This piece joins a curling iron's barrel, at 200 °C, to its plastic handle, and lets four 1.3 mm leads through; 100,000 are made a year. Measured from the handle's front face, the barrel (32 mm outside, 30 mm inside) ends 8.2 mm ahead; 19.5 mm ahead, M3 pivot screws enter through its left and right sides, reach 7.2 mm in from its surface and together bear up to 47 N from the clamp; and 13.4 mm ahead a 2.2 mm tapping screw enters from the top and ends 8 mm above the axis. Behind the face, ribs of two handle shells grip an 18 mm round at 1 and 12.5 mm, and at 7 mm a 2.9 mm screw crosses the axis from below into a 5.7 mm boss that comes down to 2.5 mm above the axis; the leads must not touch either.

Heat and screw loads meet here, so the material is PPS with 40% glass, injection moulded. The plug is 29.6 mm across, and four narrow lands of 29.94 mm centre it in the bore and back up the screws.

An annular hollow, open toward the handle, separates the plug's outer wall from the inner lead tube. Apart from the three screw bosses and a 0.1 mm gap at the handle's face, heat has to run forward to the hollow's floor and back along the tube before it reaches the handle. The hollow also avoids a thick section. A 33.2 mm lip covers the barrel's cut end.

The spigot is 18 mm across and 14 mm long. A tube with 1.2 mm walls crosses its bore round the handle screw and boss, and the leads pass on both sides of it. Two cores meet at this tube, and three slides form the cross holes. The pivot threads are tapped 7 mm deep afterwards.

The model, in CadQuery:

```python
"""Barrel mount."""

from math import radians, tan
import cadquery as cq

DRAFT = 0.75
SEAM = 0.1
BARREL_R = 16
BARREL_REAR = -8.2
BARREL_WALL = 1
BORE_R = BARREL_R - BARREL_WALL
PLUG_R, LAND_R = BORE_R - 0.2, BORE_R - 0.03
COLLAR_R, LIP_R, LIP_LAND, LIP_FOOT = 15, 16.6, 1.2, -5
PLUG_FRONT, MOUNT_WALL, MOUNT_BORE, SPIGOT_R, SPIGOT_END = -25, 2, 6.1, 9, 14
PIVOT_BOSS, PIVOT_DEPTH, PLATE_BOSS, LAND_ARC = 6, 7, 4.6, 20
CROSS_HOLE, CROSS_FLOOR, CROSS_WALL = 5.85, 2.2, 1.2
PIVOT_X = -19.5
PIVOT_THREAD = 3
PLATE_X = -13.4
FRONT_SCREW = 7
SCREW_HOLE = 3.2


def turned(*outline, arc=360):
    """An outline of (x, radius) turned about the axis."""
    return cq.Workplane("XY").polyline(outline).close().revolve(arc, (0, 0, 0), (1, 0, 0))


def post(x, y, start, end, d, draft=DRAFT):
    """A round along Z, d across at its end and wider toward its start."""
    length = abs(end - start)
    return cq.Solid.makeCone(d / 2 + length * tan(radians(draft)), d / 2, length,
                             cq.Vector(x, y, start), cq.Vector(0, 0, end - start))


def mount_room():
    """The ring-shaped room between the mount's outer wall and its tube, less the screw bosses."""
    floor = PLUG_FRONT + MOUNT_WALL
    room = turned((floor, SPIGOT_R + 0.3), (floor, PLUG_R - MOUNT_WALL - 0.2), (0, PLUG_R - MOUNT_WALL + 0.1), (0, SPIGOT_R))
    for x, w, turns in ((PIVOT_X, PIVOT_BOSS, (90, -90)), (PLATE_X, PLATE_BOSS, (0,))):
        boss = (
            cq.Workplane("XY")
            .polyline([(floor, -w / 2 - 0.1), (x + w / 2, -w / 2), (x + w / 2, w / 2), (floor, w / 2 + 0.1)])
            .close()
            .extrude(BORE_R)
        )
        for turn in turns:
            room = room.cut(boss.rotate((0, 0, 0), (1, 0, 0), turn))
    return room


def mount_pins():
    """The holes across the mount: for the handle's boss and screw, the tapping screw from the top, and the cores of the two pivot threads."""
    pilots = [cq.Solid.makeCylinder(1.25, 30, cq.Vector(PIVOT_X, s * (BORE_R - PIVOT_DEPTH - 0.8), 0), cq.Vector(0, s, 0)) for s in (1, -1)]
    cross = [post(FRONT_SCREW, 0, 36, CROSS_FLOOR, CROSS_HOLE, 0.6), post(FRONT_SCREW, 0, CROSS_FLOOR, -12, SCREW_HOLE - 0.1, 0.5)]
    return [*cross, post(PLATE_X, 0, 36, 7.4, 1.82, 0.3), *pilots]


tapped = True

mount = turned((PLUG_FRONT, MOUNT_BORE), (PLUG_FRONT, PLUG_R - 0.7), (PLUG_FRONT + 0.8, PLUG_R - 0.15), (BARREL_REAR, PLUG_R),
               (BARREL_REAR, LIP_R), (BARREL_REAR + LIP_LAND, LIP_R - 0.1), (LIP_FOOT, COLLAR_R + 0.1), (-SEAM, COLLAR_R),
               (-SEAM, SPIGOT_R), (SPIGOT_END, SPIGOT_R - 0.15), (SPIGOT_END, MOUNT_BORE + 0.6),
               (FRONT_SCREW, MOUNT_BORE + 0.5), (FRONT_SCREW, MOUNT_BORE - 0.3))

# a tube across the bore keeps the leads off the handle screw and its boss
neck, cup, knee = SCREW_HOLE / 2 + CROSS_WALL, CROSS_HOLE / 2 + CROSS_WALL, CROSS_FLOOR - CROSS_WALL
tube = (
    cq.Workplane("XZ", origin=(FRONT_SCREW, 0, 0))
    .polyline([(0, -7.5), (neck, -7.5), (neck, knee - 1), (cup, knee + 0.5), (cup, 7.5), (0, 7.5)])
    .close()
    .revolve(360, (0, 0, 0), (0, 1, 0))
)
mount = mount.union(tube)

# lands that centre it in the barrel, and bear the screws
land = turned((PLUG_FRONT + 0.8, PLUG_R - 1), (PLUG_FRONT + 1.6, LAND_R - 0.15), (BARREL_REAR, LAND_R), (BARREL_REAR, PLUG_R - 1), arc=LAND_ARC)
for turn in range(0, 360, 90):
    mount = mount.union(land.rotate((0, 0, 0), (1, 0, 0), turn - LAND_ARC / 2))

mount = mount.cut(mount_room())
for pin in mount_pins():
    mount = mount.cut(cq.Workplane(obj=pin))

if tapped:
    for s in (1, -1):
        side = cq.Plane(origin=(PIVOT_X, s * BORE_R, 0), xDir=(1, 0, 0), normal=(0, s, 0))
        mount = mount.cut(cq.Workplane(side).circle(PIVOT_THREAD / 2).extrude(-PIVOT_DEPTH))  # M3

result = mount
```
